- Upper body half of a nano quadcopter; closes over board and motors.
- Datum: centre of the joint with the lower shell; x forward, y left, z up.
- Lower rim: an X with 7 mm arms, hollow flanks 10.7 mm from the centre, and round ends of 4.75 mm radius on a 34 mm square.
- Motors there: 6 mm cans, tops at z = 6.7. Propeller stems, 2.6 mm thick, come down to z = 8.8. Stay below z = 10.5 elsewhere.
- Board: top at z = 0.8. Four 1.2 mm tapping screws rise through it to z = 4.4, on the diagonals at radius 15.6 mm.
- Six spring loops stand 0.15 mm off the wall, bars starting at z = 1.8; eyes 3.4 mm wide outside the motors, 5.2 mm at nose and tail.
- Switch knob at +y, z = 1.5; charging light at −y.
- Loads: 0.6 mN m turns each can; about 25 N lifts it when a propeller is pulled off.
- 100,000 yearly; moulds without slides.

Pulling off a propeller loads this shell most, so each pod ends in a 0.8 mm lip, 0.2 mm above the motor, that holds the can down. The 3.5 mm bore through it clears the propeller stem by 0.45 mm all round. Three ribs squeeze the can by 0.1 to 0.14 mm each. They need to resist only 0.6 mN m / 3 mm = 0.2 N.

PP is light and fills the mostly 0.8 mm wall well, and injection moulding forms the pods, bosses and barbs in one shot. Four 2.9 mm bosses press on the board, and their 0.95 mm pilot holes take 3.6 mm of screw. Six barbs stand 0.5 mm out of the wall, which hooks each loop by about 0.3 mm. They have a ramp below and a square shoulder above.

The 13 mm switch slot and the head of the charging window are open at the rim, with sides leaning 3°, so the mould shuts them off without a slide.

The model, in build123d:

```python
"""Top shell, drawn at its height in the standing craft: the brief's datum lies at z = 18.6 (SEAM_Z) here."""

import functools
import math
from build123d import *

ON_BASE = (Align.CENTER, Align.CENTER, Align.MIN)
DRAFT, SHUT_OFF = 1.5, 3  # on walls, and where the mould's steel shuts on steel
MOTOR_PITCH = 34
MOTOR_R = MOTOR_PITCH / math.sqrt(2)
WALL = 0.8
SEAM_Z = 18.6
WAIST_HALF = 10.7
ARM_HALF = 3.5
CROWN_Z, CROWN_R = 28.2, 62
TOP_DRAFT, SHOULDER_R = 3, 2.7
POD_R, POD_NECK_R, POD_NECK_Z = 4.75, 3.85, 25
STEP_R, STEP_Z = 3.6, 26.3
COLLAR_R, COLLAR_Z, COLLAR_BORE = 2.5, 27.7, 3.5
TUB_W = 20.9
WINDOW_W = 5.1
WINDOW_TOP = 21
WINDOW_CORNER = 0.8
SLOT_W, SLOT_H = 13, 2.3
LIGHT_R, LIGHT_SLOT = 19.2, (1.3, 3.6)
VENT_R, VENT_D = 10, 1
LOOP_GAP, LOOP_T, LOOP_H, LOOP_BAR, LOOP_POST = 0.15, 0.95, 3, 1.2, 1.1
POD_LOOP_W, NOSE_LOOP_W = 5.6, 7.4
BARB, BARB_PLAY = 0.35, 0.2  # a loop springs over its barb with about 7 N, at 4% strain
SCREW_R = 15.6
PILOT_D = 0.95
PILOT_DEPTH = 5.9
BOSS_D = 2.9
CAN_D = 6
CAN_PLAY = 0.1
CAN_GRIP, GRIP_RIB_ANGLES, GRIP_RIB_R, GRIP_RIB_Z = 0.2, (0, 105, 255), 0.6, 21.5
BOARD_T = 0.8
BOARD_TOP = SEAM_Z + BOARD_T


def slope(degrees):
    return math.tan(math.radians(degrees))


def polar(r, angle, z=0, across=0):
    """A point at radius r on the ray at that angle, moved sideways by across."""
    return Vector(r, across, z).rotate(Axis.Z, angle)


def arms(r):
    """Four places on the diagonals, each with its x pointing outward."""
    return PolarLocations(r, 4, start_angle=45)


FLANK_R = (WAIST_HALF - ARM_HALF * math.sqrt(2)) / (math.sqrt(2) - 1)  # the hollow flank runs into both arms


def cross(inset, reach):
    """The X of the body seen from above: hollow flanks between straight arms."""
    half, root = ARM_HALF - inset, ARM_HALF + FLANK_R
    with BuildSketch() as plan:
        with BuildLine():
            for a in (45, 135, 225, 315):
                Polyline(polar(root, a, across=-half), polar(reach, a, across=-half), polar(reach, a, across=half), polar(root, a, across=half))
                ThreePointArc(polar(root, a, across=half), polar(WAIST_HALF - inset, a + 45), polar(root, a + 90, across=-half))
        make_face()
    return plan.sketch


def flank_edges(part, z):
    """The edges along the flanks at the far side from the seam."""
    cap = max((f for f in part.faces() if abs(f.center().Z - SEAM_Z) > 0.6 * abs(z - SEAM_Z)), key=lambda f: f.area)
    return [e for e in cap.edges() if math.hypot(e.center().X, e.center().Y) < MOTOR_R - 1]


@functools.cache
def top_pod(inset):
    """A motor pod of the top shell, outside or (inset by the wall) inside."""
    bore = (CAN_D + CAN_PLAY) / 2
    with BuildPart() as pod:
        with BuildSketch(Plane.XZ):
            with BuildLine():
                neck = (bore, POD_NECK_Z - 1) if inset else (POD_NECK_R, POD_NECK_Z)
                foot = (POD_R - inset, SEAM_Z)
                TangentArc(foot, neck, tangent=(-slope(DRAFT), 1))
                if inset:
                    Polyline(neck, (bore, STEP_Z - inset), (0, STEP_Z - inset), (0, SEAM_Z), foot)
                else:
                    Polyline(neck, (STEP_R, POD_NECK_Z + 0.2), (STEP_R - 0.04, STEP_Z - 0.4))
                    RadiusArc((STEP_R - 0.04, STEP_Z - 0.4), (STEP_R - 0.45, STEP_Z), -0.42)
                    Polyline((STEP_R - 0.45, STEP_Z), (COLLAR_R, STEP_Z), (COLLAR_R - 0.05, COLLAR_Z - 0.2), (COLLAR_R - 0.2, COLLAR_Z), (0, COLLAR_Z), (0, SEAM_Z), foot)
            make_face()
        revolve(axis=Axis.Z)
        if inset:  # crush ribs that grip the can
            height = STEP_Z - GRIP_RIB_Z
            with Locations(*[polar((CAN_D - CAN_GRIP) / 2 + GRIP_RIB_R, angle, GRIP_RIB_Z) for angle in GRIP_RIB_ANGLES]):
                Cone(GRIP_RIB_R, GRIP_RIB_R + height * slope(0.6), height, align=ON_BASE, mode=Mode.SUBTRACT)
    return pod.part


@functools.cache
def top_form(inset=0):
    """The top shell as one solid, or (inset by the wall) the room in it."""
    with BuildPart() as form:
        with BuildSketch(Plane.XY.offset(SEAM_Z)):
            add(cross(inset, MOTOR_R - 0.5))
        extrude(amount=CROWN_Z - SEAM_Z + 1, taper=TOP_DRAFT)
        with Locations((0, 0, CROWN_Z - CROWN_R)):
            Sphere(CROWN_R - inset, rotation=(90, 0, 0), mode=Mode.INTERSECT)
        fillet(flank_edges(form.part, CROWN_Z), SHOULDER_R - inset)
        with arms(MOTOR_R):
            add(top_pod(inset))
    return form.part


@functools.cache
def top_room():
    """The room in the top shell, round four bosses that press on the board and take the screws."""
    height = CROWN_Z - BOARD_TOP
    with BuildPart() as room:
        add(top_form(WALL))
        with Locations((0, 0, BOARD_TOP)), arms(SCREW_R):
            Cone(BOSS_D / 2, BOSS_D / 2 + height * slope(0.6), height, align=ON_BASE, mode=Mode.SUBTRACT)
            Cone(PILOT_D / 2, PILOT_D / 2 - PILOT_DEPTH * slope(0.6), PILOT_DEPTH, align=ON_BASE)
            Cone(PILOT_D / 2 + 0.2, PILOT_D / 2 - 0.1, 0.45, align=ON_BASE)
    return room.part


def catches(profile, trim):
    """A profile (distance from the wall, height) swept along the wall at each of the six catches: outside the pods, at the nose and at the tail.
    Each is narrower than its loop by trim on both sides."""
    kinds = [(POD_R, 1, POD_LOOP_W, arms(MOTOR_R).locations), (FLANK_R, -1, NOSE_LOOP_W, [Rot(Z=a) * Pos(-WAIST_HALF - FLANK_R, 0) for a in (0, 180)])]
    solids = []
    for r, way, width, places in kinds:
        angle = math.degrees((width - 2 * trim) / (r + way * LOOP_T / 2))
        with BuildPart() as one:
            with BuildSketch(Plane.XZ.rotated((0, 0, -angle / 2))):
                with BuildLine():
                    Polyline(*[(r + way * out, z) for out, z in profile], close=True)
                make_face()
            revolve(axis=Axis.Z, revolution_arc=angle)
        solids += [place * one.part for place in places]
    return solids


EYE_TOP = SEAM_Z + LOOP_H - LOOP_BAR
BARB_TIP, BARB_TOP, BARB_TRIM = LOOP_GAP + BARB, EYE_TOP - BARB_PLAY, LOOP_POST + 0.2
BARB_PROFILE = [(-0.5, SEAM_Z), (0.05, SEAM_Z), (BARB_TIP, BARB_TOP - 0.5), (BARB_TIP, BARB_TOP), (-0.5, BARB_TOP)]  # a ramp below, a square shoulder above


def rim_notch(side, width, z, corner):
    """A notch from the seam to height z, through the left (side 1) or right (side -1) flank."""
    with BuildPart() as notch:
        with BuildSketch(Plane.XZ.offset(-side * (TUB_W / 2 - 2 * WALL))) as mouth:
            end = width / 2 - abs(z - SEAM_Z) * slope(SHUT_OFF)
            Polygon((-width / 2, SEAM_Z), (width / 2, SEAM_Z), (end, z), (-end, z), align=None)
            fillet([v for v in mouth.vertices() if abs(v.Y - z) < 0.01], corner)
        extrude(amount=4.5, dir=(0, side, 0))
    return notch.part


@functools.cache
def top_notches():
    """The head of the charging window, and the slot for the switch."""
    return [rim_notch(-1, WINDOW_W, WINDOW_TOP, WINDOW_CORNER), rim_notch(1, SLOT_W, SEAM_Z + SLOT_H, WINDOW_CORNER)]


@functools.cache
def top_holes():
    """Bores for the propeller hubs, a light slot at each pod and two vents."""
    with BuildPart() as holes:
        with BuildSketch(Plane.XY.offset(SEAM_Z + 3.5)):
            with arms(MOTOR_R):
                Circle(COLLAR_BORE / 2)
            with arms(LIGHT_R):
                RectangleRounded(*LIGHT_SLOT, 0.4)
            with PolarLocations(VENT_R, 2, start_angle=45):
                Circle(VENT_D / 2)
        extrude(amount=CROWN_Z - SEAM_Z)
    return holes.part


with BuildPart() as shell:
    add(top_form())
    add(catches(BARB_PROFILE, BARB_TRIM))
    add(top_room(), mode=Mode.SUBTRACT)
    add(top_notches(), mode=Mode.SUBTRACT)
    add(top_holes(), mode=Mode.SUBTRACT)

result = shell.part
```
